Drink and steam must not creep out between a jug's steel mouth and the plastic collar that locks onto it. Zero is the top of the steel rim.

The rim is 58.0 mm inside and 61.8 mm outside, smooth down to −3.9. The collar has a roof 2.0 mm above the rim. It also has a sleeve that hangs inside the mouth down to −7.5, 55.0 mm outside at the top and 54.8 near its end. Outside the rim there is room up to 65.8 mm diameter, but the collar's four locking lugs pass down there at 65.1 mm as it goes on and off.

The collar's height may vary by a few tenths, and this must not open a leak. The collar's turning lock also needs a steady upward push, or it rattles. Expect 0.3 bar of steam, 100 °C, coffee and tea. The user takes the part off now and then to clean it. 200,000 a year.

Since the collar's height varies, the seal has to work radially, between mouth and sleeve. The part is a channel of 40 Shore A silicone that sits over the rim. Its inner leg hangs 7 mm into the slot, which it largely fills, and carries two beads.

Slot and bead are matched for squeeze: a bead with its leg is 1.94 mm thick when free, in a slot of 1.55 to 1.6 mm, so it gives way by 18 to 20%. Two beads leave a second line if one is dirty.

On top a narrow crest stands 2.5 mm above the rim. The roof presses it down to 2.0 mm, and that push keeps the lock tight. The outer leg ends at −3.7 in a lip 2.5% smaller than the rim, so the gasket stays on while the collar is off. With a straight outside, the lip would grow from 64.8 to about 66.2 mm when stretched over the rim, 0.4 mm over the room and 1.1 mm over the lugs' diameter, so the lugs would rub it going on and could drag the gasket off with the collar. The leg's outside therefore tapers from 64.8 mm at the height of the rim's top to 62.8 mm at its end; on the rim it stays within about 64.8 mm, 0.3 mm under the lugs' diameter.

It is compression moulded and parted at the ends of the legs, which keeps flash away from the beads.

CAD program (FreeCAD, mm):

```python
"""Neck gasket. A channel over the steel rim, whose top is z = 0. Two beads on the long inner leg seal round the collar's sleeve; the crest keeps the bayonet tight."""

import FreeCAD as App
import Part
from FreeCAD import Vector

SHEET = 0.5
OUTER_SHEET = 0.6
RING_SHEET = 0.8
MOUTH_R = 29
MOUTH_Z = 164.5
NECK_R = MOUTH_R + SHEET + OUTER_SHEET
PLAY = 0.2
SEAL_T, SQUEEZE, STRETCH = 1.5, 0.2, 0.025  # seals of 40 Shore A silicone are drawn free: too thick and too small by these shares
LEDGE_Z = 169
LEDGE_T = 2.5
SLEEVE_R = 27.5
SLEEVE_Z = 157

room, ring = LEDGE_Z - LEDGE_T - MOUTH_Z, NECK_R + RING_SHEET
middle, outer, grip = (MOUTH_R + ring) / 2, ring + SEAL_T, ring * (1 - STRETCH)
end, back, inner, tip = SLEEVE_Z + 0.5 - MOUTH_Z, 1.2, SLEEVE_R + 0.4, MOUTH_R - (MOUTH_R - SLEEVE_R + 0.05) / (1 - SQUEEZE)
groove = [(MOUTH_R, end), (MOUTH_R, 0), (ring + PLAY, 0), (ring + PLAY, -2), (grip, -2.8), (grip, -3.7)]
lip = outer - 1  # the outer leg tapers to this, so that it clears the collar's lugs when stretched over the rim
crest = [(middle + 0.6, back), (middle + 0.2, room / (1 - SQUEEZE)), (middle - 0.2, room / (1 - SQUEEZE)), (middle - 0.6, back)]
beads = [row for z in (-2, end + 1.1) for row in ((inner, z + 0.9), (tip, z + 0.15), (tip, z - 0.15), (inner, z - 0.6))]

profile = [*groove, (lip, -3.7), (outer, 0), (outer, back), *crest, (inner, back), *beads, (inner, end), groove[0]]
face = Part.Face(Part.makePolygon([Vector(x, 0, z) for x, z in profile]))
result = face.revolve(Vector(0, 0, 0), Vector(0, 0, 1), 360)

for radius, height, fillet in ((lip, -3.7, 0.5), (outer, back, 0.8), (inner, back, 0.8)):
    edges = [
        e for e in result.Edges
        if isinstance(e.Curve, Part.Circle)
        and abs(e.Curve.Radius - radius) < 1e-4
        and abs(e.Curve.Center.z - height) < 1e-4
    ]
    result = result.makeFillet(fillet, edges)

Part.show(result)
```
